This shaft carries one wheel of a pipe crawler and brings the drive to it through the hull's wall. Distances run outward from the hull's middle plane.
- Inner ball bearing: bore 12, from 1 to 7. It can't be backed against a press fit.
- Gears and shims: bore 15, from 14 to 38.5, on a 5 × 5 × 20 key, kept by an E-clip for a 12 mm groove.
- Outer ball bearing: bore 15, from 38.5 to 45.5.
- Two lip seals for a 17 mm shaft, from 46 to 52 and 53 to 59; their lips touch it at 49.3 and 55.7. They are fitted before the shaft, which enters them from outside.
- Wheel hub: bore 15, from 122 to 153, on a 5 × 5 × 25 key, with a 2.5 mm washer inside it and an M6 × 16 screw outside, on a washer 18 mm wide and 1.6 mm thick.
- 10 N m of torque; 620 N on the tyre at 124 when dropped.
- Gritty sewage outside.
- 240 a year.

The drop sets the strength: 620 N acts 82 mm outside the outer bearing's middle, which makes 51 N m and about 155 MPa at 15 mm diameter. Stainless 420 carries that, resists sewage, and can be hardened where the seals run.

It is turned from bar. The inner end is 11.98, so it slides into its bearing by hand, and the step behind it bears on that bearing's ring. The E-clip's groove ends at 14, so that the clip keeps the gears and shims up against the other bearing.

From 45.5 a 20 degree cone grows from 15 to the 17 mm track, so that the lips climb onto it unhurt as the shaft goes in. The cone ends at 48.25, about 1 mm before the inner seal's lip. The track is ground, and runs on to 119.5, where its end is the shoulder for the hub's washer. The shaft stops at 152.5, half a millimetre inside the hub, so the M6 screw, through its 18 mm washer, clamps the hub and not the shaft.

CAD program (FreeCAD, mm):

```python
"""Axle. The seal track and the cone that leads the lips onto it are ground. Its shoulder bears inward on the inner bearing, and its clip outward, through shims and gears, on the outer one."""

from math import radians, tan
import FreeCAD as App
import Part
from FreeCAD import Vector

PITCH = {1.6: 0.35, 2: 0.4, 2.5: 0.45, 3: 0.5, 4: 0.7, 5: 0.8, 6: 1, 8: 1.25}  # ISO 261, coarse
E_CLIP = (12, 23, 1.3)  # DIN 6799: groove, outside, thickness
B6901 = (12, 24, 6)
B6902 = (15, 28, 7)
SEAL = (17, 26, 6)
SEAL_CONE_D = 15
SEAL_CONE_ANGLE = 20
SEAL_CONE_L = (SEAL[0] - SEAL_CONE_D) / 2 / tan(radians(SEAL_CONE_ANGLE))
SLIP = 0.02
LEAD_IN = 0.5
WHEEL_IN = 120
HUB_Z = (2, 33)
WHEEL_SEAT, WHEEL_KEY, WHEEL_SCREW = 15, (5, 25, 3), 6  # DIN 6885 key: width, length, depth in the shaft
HUB_WASHER = (15, 28, 2.5)  # spreads the wheel screw's force from the axle's shoulder over the hub
AXLE_D, AXLE_BEARING, INNER_BEARING = SEAL[0], 38.5, 1
AXLE_PILOT = B6901[0] - SLIP  # slides into the inner bearing by hand, since nothing can back that ring against a press
DRIVE_SEAT = 15
DRIVE_KEY = (5, 20, 3)
DRIVE_START = 15
CLIP_SHIM = (15, 21, 1)  # picked at assembly, after the shim beside the outer bearing, from 0.2 to 1.8 thick, to leave the axle 0.05 to 0.15 of end play
DRIVE_CLIP = DRIVE_START - CLIP_SHIM[2]


def half_section(*corners):
    """Half a turned section from (diameter, z) corners; a third number chamfers that corner."""
    points, plain = [], [Vector(c[0] / 2, 0, c[1]) for c in corners]
    for k, (corner, here) in enumerate(zip(corners, plain)):
        ends = (plain[k - 1], plain[(k + 1) % len(plain)])
        points += [here + (end - here).normalize() * corner[2] for end in ends] if len(corner) > 2 else [here]
    return Part.Face(Part.makePolygon(points + points[:1]))


def key_slot(key, d, z):
    """A round-ended keyway in the +x side of a shaft, centred on z."""
    width, length, depth = key
    x, r, h = d / 2 - depth, width / 2, (length - width) / 2
    a, b = Vector(x, -r, z - h), Vector(x, -r, z + h)
    c, e = Vector(x, r, z + h), Vector(x, r, z - h)
    outline = Part.Wire([
        Part.LineSegment(a, b).toShape(),
        Part.Arc(b, Vector(x, 0, z + h + r), c).toShape(),
        Part.LineSegment(c, e).toShape(),
        Part.Arc(e, Vector(x, 0, z - h - r), a).toShape(),
    ])
    return Part.Face(outline).extrude(Vector(width, 0, 0))


def bore(d, depth, top):
    return Part.makeCylinder(d / 2, depth, Vector(0, 0, top - depth))


def tapped(d, engaged, top):
    """A blind thread: tapped 1.5 pitches past the screw's tip, and drilled 1.5 more."""
    pitch = PITCH[d]
    return bore(d, engaged + 1.5 * pitch, top).fuse(bore(d - pitch, engaged + 3 * pitch, top))


DRIVE_KEY_Z, WHEEL_KEY_Z = DRIVE_START + 1 + DRIVE_KEY[1] / 2, WHEEL_IN + sum(HUB_Z) / 2
AXLE_CONE = AXLE_BEARING + B6902[2]
AXLE_TRACK = (AXLE_CONE + SEAL_CONE_L, WHEEL_IN + HUB_Z[0] - HUB_WASHER[2])

groove, end = DRIVE_CLIP - E_CLIP[2] - 0.05, WHEEL_IN + HUB_Z[1] - 0.5
seat, tip, step = DRIVE_SEAT - SLIP, WHEEL_SEAT - SLIP, INNER_BEARING + B6901[2]
section = half_section((0, INNER_BEARING), (AXLE_PILOT, INNER_BEARING, LEAD_IN), (AXLE_PILOT, step), (seat, step, 0.3),
                       (seat, groove), (E_CLIP[0], groove), (E_CLIP[0], DRIVE_CLIP), (seat, DRIVE_CLIP),
                       (seat, AXLE_BEARING), (B6902[0], AXLE_BEARING), (SEAL_CONE_D, AXLE_CONE),
                       (AXLE_D, AXLE_TRACK[0]), (AXLE_D, AXLE_TRACK[1]), (tip, AXLE_TRACK[1]), (tip, end, LEAD_IN), (0, end))
axle = section.revolve(Vector(0, 0, 0), Vector(0, 0, 1), 360)
for key, d, z in ((DRIVE_KEY, DRIVE_SEAT, DRIVE_KEY_Z), (WHEEL_KEY, WHEEL_SEAT, WHEEL_KEY_Z)):
    axle = axle.cut(key_slot(key, d, z))
axle = axle.cut(tapped(WHEEL_SCREW, 14, end))

result = axle
Part.show(result)
```
